This part holds the flight battery under a 50 g toy quadcopter. Datum: the flat belly, at the aircraft's centre; y runs to the tail, sizes in mm.

- Belly: takes four 1.2×5 tapping screws from below at (±19, ±10).
- Cell: pouch, 20 wide, 38 long, 8 thick, edges rounded 1.2, 10 g, lead at its tail end. It may swell by up to 0.8 in thickness. A child slides it in from the tail and takes it out without tools.
- Socket: 3.2 wide, 6.2 high, 10 long, mouth to the tail. It hangs on a lead from a 4×10 hole at (13.1, 3). A groove 1.35 long, 7 ahead of the mouth, narrows it to 2.4. The plug's push and pull must not reach the lead.
- Depth: at most 12 below the belly.
- Load: in a 1 m fall, stopped in 5 mm, the cell pushes with 20 N.
- 100,000 a year.

The cell needs a box that opens by hand and a catch that flexes every time, so I mould it in polypropylene with 0.8 mm walls. The bay is 20.8 mm wide and 8.9 mm high, which leaves 0.9 mm for swelling.

The catch stands 5 mm high on a tongue cut free in the floor, 12 x 2 mm and 26 mm long up to the catch. Pressing it down 5 mm strains the root by 3 × 2 × 5 / (2 × 26²) = 2.2 %, which polypropylene still takes. Two 45 degree ramps brace the catch from behind, and an 11 mm notch in front lets a finger push the cell out.

A fork enters the socket's groove and takes the plug's force; two ribs hold the socket up against the belly. Four ears carry the screws.

Toward the tail the fall brings 20 N, and a tongue 1 mm thick would bend clear at an estimated 4 N, so the tongue and its root are 2 mm thick. That makes the tongue 2³ = 8 times as stiff. A cell against the belly pushes 3.1 mm above the tongue's middle and comes free once the catch has sunk 2.9 mm. At a stiffness of 1400 N/mm² for polypropylene and a section of 12 × 2³ / 12 = 8 mm⁴, that takes 1400 × 8 × (arcosh(1 + 2.9 / 3.1) / 26)² = 27 N, which leaves 7 N for the give of the root. The cradle reaches 10.9 mm below the belly.

Pressing the catch down takes about 10 N, so fingers do it on the way in too, to spare the pouch. The 20 mm cell covers the 12 mm tongue as it slides in, so the tongue runs on to 40 mm from its root and ends there in two wings, 8 mm long, 2 mm thick and out to 18 mm on each side of the middle. A finger on each, beside the cell and 36 mm from the root, lowers the catch by 5 mm with 6 × 1400 × 8 × 5 / (26² × (3 × 36 − 26)) = 6 N in all. A cell pushed in without them rides over the ramps with 10 N or more on its edge, so the toy's instructions must show the wings.

The part in CadQuery (millimetres):

```python
"""Battery cradle. The origin lies 4 mm above the belly, which is at z = -RING_HALF."""

import math
import cadquery as cq

WALL = 0.8
LEAD_IN = 0.3
RING_HALF = 4
SMALL_CLEAR = 1.5
SHELL_SCREWS = [(sx * 19, sy * 10) for sx in (1, -1) for sy in (1, -1)]
CRADLE_WIDTH = 31.8
CRADLE_FRONT = -22.5
CRADLE_REAR = 17.5
CRADLE_DEPTH = 9.7
EAR_THICK = 0.9
CRADLE_FLOOR = -RING_HALF - CRADLE_DEPTH + WALL
PACK_WIDTH = 20  # 802035 pouch cell with its protection board
PACK_LENGTH = 38
PACK_PLAY = 0.4  # on each side and in front, and twice that behind
PACK_Y = CRADLE_FRONT + WALL + PACK_PLAY + PACK_LENGTH / 2
GUIDE_HEIGHT = 6
PUSH_WIDTH, PUSH_Y, PUSH_Z = 11, -15, -7  # the notch through which a finger pushes the cell out
CATCH_Y = PACK_Y + PACK_LENGTH / 2 + 2 * PACK_PLAY
CATCH_HEIGHT, CATCH_THICK = 5, 1.1  # a cell that lies against the belly still meets 2.9 of it with its flat end
TONGUE_WIDTH, TONGUE_THICK = 12, 2  # holds the cell against 27 N toward the tail; 1 thick, it would hold 4 N
TONGUE_ROOT, TONGUE_END = -8.5, 31.5
WING_SPAN, WING_LENGTH = 36, 8  # at the tongue's end, for a finger on each side of the cell
TONGUE_SLIT = 1.2
SOCKET_THICK = 3.2  # BT2.0 plug pair
SOCKET_HEIGHT = 6.2
SOCKET_WAIST, FORK_Y, FORK_THICK = 2.4, 14, 1.2  # the cradle's fork holds the socket by its waist
SOCKET_X, SOCKET_Z = PACK_WIDTH / 2 + PACK_PLAY + WALL + 0.3 + SOCKET_THICK / 2, -RING_HALF - 0.05 - SOCKET_HEIGHT / 2


def tan(angle):
    return math.tan(math.radians(angle))


def block(width, length, z0, z1, r=0.0, draft=1.0):
    """A block of width x length at z0, with corners of radius r, that narrows by the draft toward z1."""
    if draft < 0:
        more = abs(z1 - z0) * tan(-draft)
        return block(width + 2 * more, length + 2 * more, z1, z0, r, -draft)
    at = cq.Plane(origin=(0, 0, z0), xDir=(1, 0, 0), normal=(0, 0, z1 - z0))
    part = cq.Workplane(at).rect(width, length).extrude(abs(z1 - z0), taper=draft)
    if r:
        part = part.edges("not #Z").fillet(r)
    return part


def mirrored(points, side):
    return [(side * x, y) for x, y in points][::side]


def cradle_box(inset):
    """The battery box, open to the rear when inset."""
    front, rear = CRADLE_FRONT + inset, CRADLE_REAR + (6 if inset else 0)
    return (
        block(CRADLE_WIDTH - 2 * inset, rear - front, -RING_HALF, -RING_HALF - CRADLE_DEPTH + inset)
        .edges("not #Z").edges("<Y").fillet(3 - inset)
        .translate((0, (front + rear) / 2, 0))
    )


def push_notch():
    """The opening in the cradle's front wall and floor"""
    return block(PUSH_WIDTH, 12, CRADLE_FLOOR - TONGUE_THICK - 1, PUSH_Z, 2, 4).translate((0, PUSH_Y - 6, 0))


crest, guide, seat = CRADLE_FLOOR + CATCH_HEIGHT, PACK_WIDTH / 2 + PACK_PLAY, SOCKET_Z - SOCKET_HEIGHT / 2

ears = (
    cq.Workplane("XY", origin=(0, 0, -RING_HALF))
    .pushPoints([(x - math.copysign(2.5, x), y) for x, y in SHELL_SCREWS])
    .slot2D(9.4, 4.4)
    .pushPoints(SHELL_SCREWS)
    .circle(SMALL_CLEAR / 2)
    .extrude(-EAR_THICK)
)
part = cradle_box(0).union(ears).cut(cradle_box(WALL))

# the tongue and its wider root
tongue_plane = cq.Workplane("XY", origin=(0, PUSH_Y - 1, CRADLE_FLOOR - TONGUE_THICK))
tongue = tongue_plane.box(TONGUE_WIDTH, TONGUE_END - PUSH_Y + 1, TONGUE_THICK, centered=(True, False, False))
root = tongue_plane.box(2 * (guide + WALL), TONGUE_ROOT - PUSH_Y + 3, TONGUE_THICK, centered=(True, False, False))
# the slits that free it
slits = (
    cq.Workplane("XY", origin=(0, TONGUE_END, CRADLE_FLOOR))
    .rarray(TONGUE_WIDTH + TONGUE_SLIT, 1, 2, 1)
    .slot2D(2 * (TONGUE_END - TONGUE_ROOT), TONGUE_SLIT, 90)
    .extrude(-TONGUE_THICK - 1)
)
# the wings by which fingers lower the catch
wings = (
    cq.Workplane("XY", origin=(0, TONGUE_END - WING_LENGTH / 2, CRADLE_FLOOR - TONGUE_THICK))
    .box(WING_SPAN, WING_LENGTH, TONGUE_THICK, centered=(True, True, False))
    .edges("|Z").fillet(1.5)
)
part = part.union(tongue).union(root).cut(slits).union(wings)

# the flat catch behind the cell
part = part.union(
    block(TONGUE_WIDTH - 0.4, CATCH_THICK, CRADLE_FLOOR, crest, draft=0.6).translate((0, CATCH_Y + CATCH_THICK / 2, 0))
)
for x in (2.5, -2.5):  # ramps that brace it from behind
    part = part.union(
        cq.Workplane("YZ", origin=(x, 0, 0))
        .polyline([(CATCH_Y + 0.5, CRADLE_FLOOR), (CATCH_Y + 0.9 + CATCH_HEIGHT, CRADLE_FLOOR), (CATCH_Y + 0.9, crest), (CATCH_Y + 0.5, crest)])
        .close()
        .extrude(WALL / 2, both=True)
    )

for side in (1, -1):  # guides for the cell, with a lead-in
    part = part.union(
        cq.Workplane("XY", origin=(0, 0, CRADLE_FLOOR))
        .polyline(mirrored([(guide, CRADLE_FRONT + 0.5), (guide + 0.9, CRADLE_FRONT + 0.5), (guide + 0.9, CRADLE_REAR - 0.4),
                            (guide + 0.4, CRADLE_REAR - 0.4), (guide, CRADLE_REAR - 2)], side))
        .close()
        .extrude(GUIDE_HEIGHT, taper=0.55)
    )

for y in (FORK_Y - 2.4, FORK_Y + 2.4):  # ribs that shut the socket in under the belly
    part = part.union(
        block(SOCKET_THICK + 1.2, WALL, seat, CRADLE_FLOOR - 0.1, draft=-0.5).translate((SOCKET_X, y, 0))
    )

# the fork that takes the plug's pull
fork = block(SOCKET_THICK + 1.7, FORK_THICK - 0.1, -RING_HALF - 0.1, CRADLE_FLOOR - 0.1, draft=-0.55)
gap = [(SOCKET_WAIST / 2 + 0.05, seat), (SOCKET_WAIST / 2 + 0.11, -RING_HALF - 0.6), (SOCKET_WAIST / 2 + 0.11 + LEAD_IN, -RING_HALF)]
fork_gap = (
    cq.Workplane("XZ", origin=(SOCKET_X, FORK_Y, 0))
    .polyline(gap + mirrored(gap, -1))
    .close()
    .extrude(FORK_THICK, both=True)
)
part = part.union(fork.translate((SOCKET_X - 0.15, FORK_Y, 0))).cut(fork_gap).cut(push_notch())

result = part
```
